Three 600 V switch arms must turn together through 26 degrees, insulated from one another. Design the bar that joins them. Measure along its axis from the middle arm.

- Arms: at -50, 0 and 50, each in a steel channel 16 mm wide whose back seats 6 mm from the axis and is held by one M4 screw.
- Bearings: 18.3 mm bores, open on one side until a lid closes them, in walls 4.6 mm thick at ±25 and ±75.
- Drive: at 108, between two steel plates 14.4 mm apart that also bear the bar in 18.3 mm slots. A 5 mm thick link pushes and pulls a 5 mm pin, 24 mm from the axis toward the arms' contacts and 5 mm toward the channels' seats.

In normal use each contact pushes back with about 50 N, 49 mm from the axis. Prying open a welded contact puts about 1,400 N on the pin. Arcs burn nearby.

Insulation between the arms rules out a bare metal bar, and nearby arcs rule out most thermoplastics. BMC, compression moulded, gives bar, seats and drive lugs in one piece.

The round is 18 mm, with 0.3 play in its bearings. Collars of 22 mm run just inside the outer walls and fix it endways. Each seat is a pocket 16.2 wide that squares the channel; a hexagonal pocket opposite holds the M4 nut.

Two lugs about 4 mm thick straddle the link, and the plates outside them keep the pin in. Its 5.1 mm hole is drilled after moulding, through both lugs at once, so that it has no draft.

The weak point is a welded contact. 1,400 N at 24 mm is 34 Nm, or 29 MPa of shear in the plain round and more at the screw holes. That is close enough to what BMC bears to need a test.

The part in build123d (millimetres):

```python
"""Crossbar. It lies along y, with the carriers' seats toward +z. Two lugs, between the toggle frame's sides, take the wrist pin."""

from build123d import *

THIN = 2
CLEAR_M4 = 4.5
RUN = 0.1
POLE_Z, POLE_PITCH = 140, 50
POLES = (-POLE_PITCH, 0, POLE_PITCH)
WALLS = [POLE_PITCH * k for k in (-1.5, -0.5, 0.5, 1.5)]
BAR_D = 18
BAR_SEAT = 6
BAR_NUT = -3
CARRIER_T = 1.5
CARRIER_GAP = 13
LUG_PIVOT = Vector(24, 5)
TOGGLE_Z = 248
FRAME_GAP = 14.4
DOWEL_D = 5
GAP = 0.2
UPPER_T = 4
LOWER_T = 5
UPPER_Z = (LOWER_T + UPPER_T) / 2 + 0.3
LOW = (Align.CENTER, Align.CENTER, Align.MIN)
HIGH = (Align.CENTER, Align.CENTER, Align.MAX)


def outline(*corners):
    """A face from corners (x, y) or (x, y, radius)."""
    with BuildSketch() as face:
        with BuildLine():
            FilletPolyline([c[:2] for c in corners], radius=[c[2] if c[2:] else 0 for c in corners], close=True)
        make_face()
    return face.sketch


drilled = True

seats, toggle, r = [(0, z) for z in POLES], TOGGLE_Z - POLE_Z, BAR_D / 2
start, end, seat_w, reach = WALLS[0] - 7, toggle + FRAME_GAP / 2 + THIN + 1, CARRIER_GAP + 2 * CARRIER_T + GAP, LUG_PIVOT.X + 7.5
with BuildPart() as bar:
    with BuildSketch():  # lugs
        with Locations((-reach / 2, toggle)), GridLocations(0, 2 * UPPER_Z, 1, 2):
            Rectangle(reach + 2, UPPER_T + GAP)
    extrude(amount=13, both=True, taper=1)
    with BuildSketch(Plane.XZ):
        add(outline((0, -8), (0, 8), (1 - reach, 12.5, 6), (-reach, 0), (3 - reach, -2.5, 3)))
    extrude(amount=-end, mode=Mode.INTERSECT)
    with BuildSketch():  # shaft, with a collar inside each outer wall
        Polygon((0, start - 0.2), (r, start), (r, end), (0, end + 0.2))
        for s in (-1, 1):
            face = WALLS[-1] - 2.3
            Polygon((0, s * face), (r + 2, s * (face - 0.2)), (r + 2, s * (face - 3.8)), (0, s * (face - 4)))
    revolve(axis=Axis.Y)
    with BuildSketch():
        with Locations(*seats):
            RectangleRounded(BAR_D + 3, seat_w + 6, 1.5)
    extrude(amount=r + 0.5, both=True, taper=1)
    with BuildSketch(Plane.XY.offset(BAR_SEAT)):
        with Locations(*seats):
            Rectangle(BAR_D + 6, seat_w)
    extrude(amount=r, taper=-1, mode=Mode.SUBTRACT)
    with BuildSketch(Plane.XY.offset(BAR_NUT)):
        with Locations(*seats):
            RegularPolygon(3.6, 6, major_radius=False)
    extrude(amount=-r, taper=-1, mode=Mode.SUBTRACT)
    with Locations(*seats):
        Cone(CLEAR_M4 / 2, CLEAR_M4 / 2 + 0.15, r, align=LOW, mode=Mode.SUBTRACT)
        Cone(CLEAR_M4 / 2 + 0.15, CLEAR_M4 / 2, r, align=HIGH, mode=Mode.SUBTRACT)
    if drilled:
        with Locations(Plane.XZ.offset(-toggle)), Locations((-LUG_PIVOT.X, LUG_PIVOT.Y)):
            Cylinder((DOWEL_D + RUN) / 2, FRAME_GAP, mode=Mode.SUBTRACT)

result = bar.part
```
